Four times a year we need the middle length of a trough that guides an energy chain along the top of a machine's beam. The chain is 350 mm wide and 160 mm high. It lies on the trough's floor. Its rolling bends lay it down and pick it up again on the neighbouring lengths, and turn back about 140 mm before they reach this one; its crossbars pass 10 mm above the floor.

Measure from the centre of the floor. Neighbouring troughs begin 1,465 mm to either side. Two fixed chain ends sit 350 mm left and right, each with two M8 holes 30 mm before and behind the centre line. Cables rise through an opening in the beam, 420 × 130 mm, centred 79 mm behind that line. The beam's front edge lies 46 mm ahead of it. Chain and cables weigh a few hundred kilograms, spread along the whole beam. A cradle carries the chain's upper run and rolls on the side bands of the lower one, on three pairs of wheels. With its load it weighs about half a tonne, and its middle pair of wheels always stands on this length, 160 mm before and behind the centre line.

A channel bent from 4 mm mild steel gives floor and both guiding walls in one piece, 2,930 mm long. It is 354 mm wide inside, which leaves the chain 2 mm on either side. The walls are 270 mm high and rise 106 mm above the lying chain. The neighbours need that height, so that the bend is already between their walls as it comes down; here it keeps the walls in line and stiffens the floor's front edge.

The beam supports the floor behind its front edge, so the sheet only has to bridge the overhang of 135 mm. The cradle's front wheel presses there with up to about 1.6 kN, 114 mm out from the edge. That makes 182 Nm, which 0.3 m of the floor's length can carry before 4 mm sheet yields at 235 MPa; the front wall spreads it over more than twice that. Two M8 button screws hold it, 60 mm behind the centre line and 2,400 mm apart. Their heads are 4.4 mm high and pass under the crossbars.

The cable slot repeats the beam's opening, with 20 mm corners. Four more holes let the chain ends' screws through into the beam, so the thin sheet doesn't take the chain's pull. Slot and holes are laser-cut before bending.

The model, in build123d:

```python
"""Middle fascia."""

import math
from collections import defaultdict
from typing import NamedTuple
from build123d import *

HERE = Location()
FLIP = Rot(180, 0, 0)
CUT = Mode.SUBTRACT
PITCH = {4: 0.7, 6: 1, 8: 1.25, 10: 1.5, 12: 1.75, 14: 2, 16: 2, 20: 2.5, 24: 3}
TAP_DRILL = {4: 3.3, 6: 5, 8: 6.8, 10: 8.5, 12: 10.2, 14: 12, 16: 14, 20: 17.5, 24: 21}
CLEAR = {4: 4.5, 6: 6.6, 8: 9, 10: 11, 12: 13.5, 14: 15, 16: 17.5, 20: 22, 24: 25}
SUNK_HEAD = 2.24  # diameters, ISO 10642


def up(z):
    return Pos(0, 0, z)


def across(width, middle=0):
    return middle - width / 2, middle + width / 2


def row(count, pitch, middle=0):
    return [middle + (k - (count - 1) / 2) * pitch for k in range(count)]


def grid(x_pitch, y_pitch, x_count=2, y_count=2):
    return [(x, y) for x in row(x_count, x_pitch) for y in row(y_count, y_pitch)]


def steps(start, *lands):
    """The outline of a turned face from its lands: (diameter, end) or, for a cone, (diameter, end, last diameter)."""
    points = []
    for d, end, *last in lands:
        points += [p for p in ((d / 2, start), ((last or [d])[0] / 2, end)) if p not in points]
        start = end
    return points


class Bore(NamedTuple):
    """A drilled hole that runs down the z axis of its frame."""
    at: Location
    d: float
    depth: float
    tapped: bool = False
    fine: float = 0  # the pitch, if it isn't the coarse one
    reamed: bool = False
    sunk: float = 0  # across its countersink

    @property
    def pitch(self):
        return self.fine or PITCH[self.d]

    @property
    def core(self):
        return self.d - self.fine if self.fine else TAP_DRILL[self.d]


class Bolts(NamedTuple):
    """A bolted joint. Its frame lies on the tapped face, and the screws come down z through the grip."""
    d: int
    length: int
    grip: float
    spots: list
    head: str = "ISO4762"

    def clear(self, *frames):
        sunk = SUNK_HEAD * self.d * (self.head == "ISO10642")
        return [Bore(f * Pos(x, y, self.grip), CLEAR[self.d], self.grip, sunk=sunk) for f in frames or [HERE] for x, y in self.spots]

    def tapped(self, *frames, through=0):
        depth = math.ceil((through or self.length - self.grip) + 2 * PITCH[self.d])
        return [Bore(f * Pos(x, y), self.d, depth, True) for f in frames or [HERE] for x, y in self.spots]


class Bent(NamedTuple):
    """Sheet bent along one direction: the corners of its middle line in a plane."""
    plane: Plane
    line: list
    length: float
    t: float

    @property
    def radius(self):
        return 1.5 * self.t


FEED_SLOT = (420, 130)
FEED_Y = 360
TRACK_L = 2930
SHEET = 4
TRACK_BOLTS = Bolts(8, 16, SHEET, grid(2400, 0, 2, 1), "ISO7380")
Y_CHAIN_Y = 281
FASCIA = Bent(Plane.YZ, [(-179, 270), (-179, SHEET / 2), (179, SHEET / 2), (179, 270)], TRACK_L, SHEET)
FASCIA_BOLTS = TRACK_BOLTS._replace(spots=[(x, 60) for x, _ in TRACK_BOLTS.spots])
CHAIN_END_BOLTS = TRACK_BOLTS._replace(spots=grid(0, 60, 1, 2))  # an end bracket lies between the side bands, and the end links are pinned to it
FIXED_ENDS = across(700)
Y_FIXED_ENDS = [Pos(x, 0) for x in FIXED_ENDS]


def slab(size, at=HERE, corner=0, mode=Mode.ADD):
    """A block that stands on a frame, with round upright corners."""
    with BuildSketch(Plane(at)) as outline:
        RectangleRounded(*size[:2], corner) if corner else Rectangle(*size[:2])
    extrude(outline.sketch, size[2], mode=mode)


def polygon(points, plane=Plane.XY):
    with BuildSketch(plane) as outline:
        with BuildLine():
            Polyline(*points, close=True)
        make_face()
    return outline.sketch


def spin(outside, inside=(), at=HERE, mode=Mode.ADD):
    """Revolves (radius, z) outlines about the z axis of a frame."""
    inside = inside or [(0, outside[0][1]), (0, outside[-1][1])]
    revolve(at * polygon([*outside, *inside[::-1]], Plane.XZ), Axis(at), mode=mode)


def fold(sheet):
    with BuildSketch(sheet.plane) as section:
        with BuildLine():
            FilletPolyline(*sheet.line, radius=sheet.radius + sheet.t / 2)
        trace(line_width=sheet.t)
    extrude(section.sketch, sheet.length / 2, both=True)


def drill(holes):
    kinds = defaultdict(list)
    for hole in holes:
        kinds[hole.d, hole.depth + (1 if hole.tapped else 5 if hole.reamed else 2)].append(hole.at * up(1) * FLIP)
        if hole.tapped:
            kinds[hole.core, hole.depth + 2 * hole.pitch].append(hole.at * FLIP)
    if kinds:
        add([at * Solid.make_cylinder(d / 2, depth) for (d, depth), frames in kinds.items() for at in frames], mode=CUT)
    for hole in holes:
        if hole.sunk:
            spin(steps((hole.d - hole.sunk) / 2, (hole.d, 0, hole.sunk)), at=hole.at, mode=CUT)


with BuildPart() as fascia:
    fold(FASCIA)
    slab((*FEED_SLOT, SHEET), Pos(0, FEED_Y - Y_CHAIN_Y), 20, CUT)
    drill(FASCIA_BOLTS.clear() + CHAIN_END_BOLTS.clear(*Y_FIXED_ENDS))

result = fascia.part
```
